Inside the hood of a desktop clean bench, one part along the rear wall has to carry the lid's rear edge, the power board and two earth points.

Datum: the hood's width centre, the inner face of its rear wall (flat mild steel, 1.2 mm) and the level of the lid's lower edge.

- Lid: its lip stands 0.5 to 1.7 mm from the wall and brings half of 3.7 kg, about 18 N.
- Power board: upright, 185×42 mm, back face 8 mm from the wall. It spans x 47.5 to 232.5, from 12 to 54 mm below the datum level. M3 screws at x 101 and 226, 18 and 45 mm below.
- Earth points: M4, pointing up, at x 30 and 245, 9.3 mm from the wall, for ring terminals 9 mm across.
- The mains inlet's nuts begin at x 300.

The board carries mains. Dry air, 10 to 40 °C. We build 1,000 benches a year, with one of these in each.

One angle does all three jobs: its ledge takes the lid and the earths, and its upright leg takes the board. It is 1.2 mm DC01, laser-cut and bent once, so it can be spot-welded to the mild steel wall and powder-coated with it.

The lid's 18 N lands within 1.7 mm of the wall, almost straight above the leg, so the ledge hardly bends. The lip meets the rounding of the bend there, as the flat begins only 2.4 mm from the wall. Under the lip's inner edge the rounding lies 0.1 mm below the datum level, so the lid may sit that much low. The ledge is 17 mm wide for the earths' sake. A 9 mm terminal centred at 9.3 mm clears the lid's lip by 3.1 mm and ends 3.2 mm inside the ledge's edge.

The leg is 64 mm deep, past the lower screws at 45 mm and 10 mm beyond the board's lower edge. Its 4.2 mm holes take pressed M3 standoffs, flush behind so that the leg lies flat on the wall. The 4 mm holes take pressed M4 studs, and the earth seats stay free of paint.

At 560 mm long and centred, it stops 20 mm short of the inlet's nuts.

The part in OpenSCAD (millimetres):

```openscad
// Board shelf, drawn upside down. The origin is the brief's datum:
// x runs to the right as seen from the bench's front, y forward from the rear wall, z down.

$fn = 96;

DEPTH = 580;
HEIGHT = 681;
SHEET = 1.2;
CLINCH = 4.2;  // shank
BACK = DEPTH / 2;
LID_H = 12;
RAIL_L = 560;
SHELF = [17, 64];  // ledge and drop of the angle
RAIL_Z = HEIGHT - LID_H;
POWER_X = 140;
POWER_Z = 636;
POWER_HOLES = [for (x = [-39, 86], y = [-15, 12]) [x, y]];
EARTH_X = [245, 30];
EARTH_Y = 279.5;
EARTH_D = 4;
eps = 0.1;

function arc(centre, r, start, end, steps = 24) =
    [for (i = [0 : steps])
        let (a = start + (end - start) * i / steps)
        centre + r * [cos(a), sin(a)]];

// Hole up through a sheet that lies on z = 0.
module pierce(d) {
    translate([0, 0, -eps])
        cylinder(d = d, h = SHEET + 2 * eps);
}

// Sheet bent at a right angle, centred along x.
module make_hood_rail(ledge, drop, t = SHEET) {
    bend = [2 * t, 2 * t];
    translate([-RAIL_L / 2, 0, 0])
        rotate([90, 0, 90])
            linear_extrude(RAIL_L)
                polygon(concat(
                    [[t, drop], [0, drop]],
                    arc(bend, 2 * t, 180, 270),
                    [[ledge, 0], [ledge, t]],
                    arc(bend, t, 270, 180)
                ));
}

difference() {
    make_hood_rail(SHELF[0], SHELF[1]);

    // power board's standoffs, through the drop
    for (p = POWER_HOLES)
        translate([POWER_X + p[0], 0, RAIL_Z - POWER_Z + p[1]])
            rotate([-90, 0, 0])
                pierce(CLINCH);

    // earth studs, through the ledge
    for (x = EARTH_X)
        translate([x, BACK - SHEET - EARTH_Y, 0])
            pierce(EARTH_D);
}
```
